Seal under the lid of a gripper's electronics space, against oil mist and chips. Dimensions in mm from the tool axis.

- The lid's recess is a circle of radius 38.5, cut into on both sides by screw pads that fill |x| > 22.6 for |y| < 18.2. The pads' corners are rounded by 5, and the recess's inner corners, where the circle meets the pads, by 3.5.
- Round the recess runs a ledge 2 wide. At the four lid screws it widens into lobes of radius 3.1.
- The cable's channel, 5 wide, cuts through the ledge at y = 0 on the -x side. The cable clamp's tongue, 4.8 wide, fills it level with the ledge.
- Lid screws: 35 from the axis at 67.5°, 112.5°, 247.5° and 292.5°, each inside a spacer of 4 diameter.
- The spacers hold the flat lid 1.0 above the ledge.
- The lid is opened for service and closed again with light M2.5 screws.
- 200 a year; no cutting die will be made.

The spacers fix the gap at 1.0 mm, so the seal's thickness sets its squeeze. Closed-cell foam 1.5 mm thick is pressed by a third. That closes the joint without much force from four small screws, and the foam springs back when the lid comes off.

The foam is nitrile (NBR), which withstands oil mist; EPDM foam would swell and soften in mineral oil. It is a grade without PVC, since PVC gives off hydrogen chloride under a laser.

The outline follows the recess 0.3 mm inside its wall, so the gasket drops in without buckling. The strip is 2 mm wide and lies on the ledge, with 0.3 mm hanging over the inner edge. At the screws it widens with the lobes, and 4.2 mm holes clear the spacers. This leaves 1.1 mm of foam outside each hole and 1.3 mm inside, so the seal runs unbroken past the screws.

It is one closed ring, since a joint in the strip would be a leak. A laser cuts it from sheet and needs no die.

The part in build123d (millimetres):

```python
"""Gasket."""

import math
from build123d import *

HEAD_D = 80
RECESS_R, LEDGE_W, CORNER_R = 38.5, 2, 3.5
PAD_X, PAD_Y, PAD_R = 22.6, 18.2, 5
COVER_SCREW_R, COVER_SCREW_ANGLES, LOBE_R = 35, (67.5, 112.5, 247.5, 292.5), 3.1
GASKET_T = 1.5  # closed-cell nitrile foam (NBR) without PVC
DROP_IN = 0.3
SPACER_HOLE_D = 4.2


def polar(radius, angle):
    return radius * math.cos(math.radians(angle)), radius * math.sin(math.radians(angle))


HEAD_R = HEAD_D / 2
COVER_SCREWS = [polar(COVER_SCREW_R, a) for a in COVER_SCREW_ANGLES]


def head_outline(inset, lobes=False):
    """The head's opening between its two screw pads, inset from the cover recess; lobes carry the cover screws."""
    spare = max(inset - LEDGE_W, 0)
    with BuildSketch() as outline:
        Circle(RECESS_R - inset)
        with Locations((PAD_X + HEAD_R, 0), (-PAD_X - HEAD_R, 0)):
            RectangleRounded(HEAD_D + 2 * inset, 2 * (PAD_Y + inset), PAD_R + inset, mode=Mode.SUBTRACT)
        if lobes:
            with Locations(*[Rot(0, 0, a) * Pos(COVER_SCREW_R, 0) for a in COVER_SCREW_ANGLES]):
                Circle(LOBE_R + spare, mode=Mode.SUBTRACT)
        offset(amount=spare - CORNER_R)
        offset(amount=CORNER_R - spare)
    return outline.sketch


with BuildPart() as gasket:
    extrude(head_outline(DROP_IN), GASKET_T, dir=(0, 0, 1))
    extrude(head_outline(LEDGE_W + DROP_IN, lobes=True), GASKET_T, dir=(0, 0, 1), mode=Mode.SUBTRACT)
    with Locations(*COVER_SCREWS):
        Hole(SPACER_HOLE_D / 2)

result = gasket.part
```
